At each end of a valve actuator's quarter turn, a toothed sector runs against a padded M6 screw. This part holds that screw between two gear plates. Heights count from the lower plate's top face.

- Plates: 5 mm thick, 42 mm apart, each with a reamed 10 mm hole on the part's axis. Other pillars set the distance.
- This part must stay in the lower plate by itself and locate the upper one, which is lifted off by hand.
- Screw: axis at 10.75 mm, crossing the part's axis, with a 22 mm shank and a lock nut behind. In its middle setting the back of its head stands 9.5 mm from the part's axis. It must adjust by about 2.5 mm either way.
- Force along the screw: 127 Nm at 48 mm, or 2,650 N.
- Greased, closed box, -20 to 50 °C.
- Two per actuator: 6,000 a year.

A force of 2,650 N, 10.75 mm above the plate, would tilt a post held only at its foot. This one is held in both plates.

Its body is 14 mm square bar. The square gives the lock nut a flat face, and shows the fitter how the screw points while the post is pressed in. Its front face lies 7 mm from the axis, which leaves the head 9.5 - 7 = 2.5 mm to move back.

The lower plate takes about 1,900 N. At the M6 cross hole the post bends with 1,900 N × 13.25 mm / 261 mm³ = 96 MPa, well within the steel's yield.

Both ends are turned to round spigots. The lower is 10.03 mm for a press fit. The upper is 9.95 mm, so the plate slips on and off. The square part is 41.6 mm long, 0.4 mm short of the gap, so it cannot push the plates apart.

Free-cutting steel suits the turning and tapping, and zinc protects it.

The part in CadQuery (millimetres):

```python
"""Stop post. Pressed into the lower plate; its upper spigot is a slip fit that locates the upper plate."""

import cadquery as cq

PLAY = 0.05
PLATE_T = 5
GAP = 42
WHEEL_Z = ((5, 16.5), (18, 26), (27, 32), (33, 38), (27, 32), (33, 37))
STOP_BAR = 14
STOP_D = 10
STOP_Z = sum(WHEEL_Z[0]) / 2
END_PLAY = 0.4

post = (
    cq.Workplane("XY")
    .rect(STOP_BAR, STOP_BAR)
    .extrude(GAP - END_PLAY)
    .faces("<Z")
    .workplane()
    .circle((STOP_D + 0.03) / 2)
    .extrude(PLATE_T)
    .faces(">Z")
    .workplane()
    .circle((STOP_D - PLAY) / 2)
    .extrude(PLATE_T - 0.5 + END_PLAY)
    .faces("<Z or >Z")
    .edges()
    .chamfer(0.5)
    .faces(">X")
    .workplane(origin=(0, 0, STOP_Z))
    .hole(6)
)

result = post
```
